Needed: a support that holds a status light upright in front of a robot's pedestal. Measure from the pedestal's front face, and from the level of the light's underside.

1. The light is 37 mm across, 157 mm tall and 160 g. Its axis stands 55 mm out from the face.
2. It has three M3 studs on a 28 mm circle, one of them straight outward from the axis, and a central 7 mm cable outlet that hangs 14 mm down.
3. The pedestal offers three M5 threads: two at 46 mm below the light, 7.5 mm to either side of centre, and one at 56 mm below, on centre.
4. A fitter reaches those screws from the front.
5. Someone may bump the top of the light with 30 N.
6. Indoors, with occasional splashes.
7. 4,000 a year.

An angle with a single bend does the job: a leg down the pedestal and a seat under the light. It is cut from 3.04 mm mild steel sheet, 40 mm wide, bent at a 4 mm inside radius and powder coated.

A bump outward bends the leg most at the upper screws. The lever is 157 + 46 = 203 mm, and two 5.5 mm holes leave 29 mm of width: 30 x 203 / 45 mm³ = 135 MPa, against 235 for this steel.

The seat widens to a 58 mm disc round the light's axis. It has three 3.4 mm holes for the studs and a 12 mm hole that clears the cable outlet. The leg is 64 mm long, so that metal remains below the lowest screw. A driver reaches all three screws under the seat, well below the outlet. There is also a 10 mm hole in the seat, 22 mm out from the pedestal.

CAD program (CadQuery, mm):

```python
"""Light bracket. x out from the column's face, z = 0 under the stack light."""

import math

import cadquery as cq

CLEARANCE = {2: 2.4, 2.5: 2.9, 3: 3.4, 4: 4.5, 5: 5.5, 6: 6.6, 8: 8.5, 12: 13.5}
COLUMN_W = 150
SHEET_T, SHEET_BEND = 3.04, 4
LIGHT_X = 130
BRACKET_W, BRACKET_DROP, BRACKET_HOLES = 40, 64, [(-7.5, -46), (7.5, -46), (0, -56)]
BRACKET_SEAT_D, BRACKET_EYE_X, BRACKET_EYE_D = 58, 22, 10
LIGHT_STUD = (3, 18)
LIGHT_STUD_R = 14
LIGHT_STUD_ANGLES = (0, 120, 240)
LIGHT_HOLE = 12


def around(r, angles):
    """Points on a circle."""
    return [(r * math.cos(math.radians(angle)), r * math.sin(math.radians(angle))) for angle in angles]


reach = LIGHT_X - COLUMN_W / 2
bracket = (
    cq.Workplane("XZ")
    .polyline([(0, -BRACKET_DROP), (SHEET_T, -BRACKET_DROP), (SHEET_T, -SHEET_T), (reach, -SHEET_T), (reach, 0), (0, 0)])
    .close()
    .extrude(BRACKET_W / 2, both=True)
    .edges(cq.selectors.NearestToPointSelector((SHEET_T, 0, -SHEET_T)))
    .fillet(SHEET_BEND)
    .edges(cq.selectors.NearestToPointSelector((0, 0, 0)))
    .fillet(SHEET_BEND + SHEET_T)
)
bracket = (
    bracket.copyWorkplane(cq.Workplane("XY", origin=(reach, 0, 0)))
    .circle(BRACKET_SEAT_D / 2)
    .extrude(-SHEET_T)
    .copyWorkplane(cq.Workplane("XY", origin=(reach, 0, 0)))
    .circle(LIGHT_HOLE / 2)
    .cutThruAll()
    .copyWorkplane(cq.Workplane("XY", origin=(reach, 0, 0)))
    .pushPoints(around(LIGHT_STUD_R, LIGHT_STUD_ANGLES))
    .circle(CLEARANCE[LIGHT_STUD[0]] / 2)
    .cutThruAll()
    .copyWorkplane(cq.Workplane("XY", origin=(BRACKET_EYE_X, 0, 0)))
    .circle(BRACKET_EYE_D / 2)
    .cutThruAll()
    .copyWorkplane(cq.Workplane("YZ"))
    .pushPoints(BRACKET_HOLES)
    .circle(CLEARANCE[5] / 2)
    .cutBlind(SHEET_T)
)

result = bracket
```
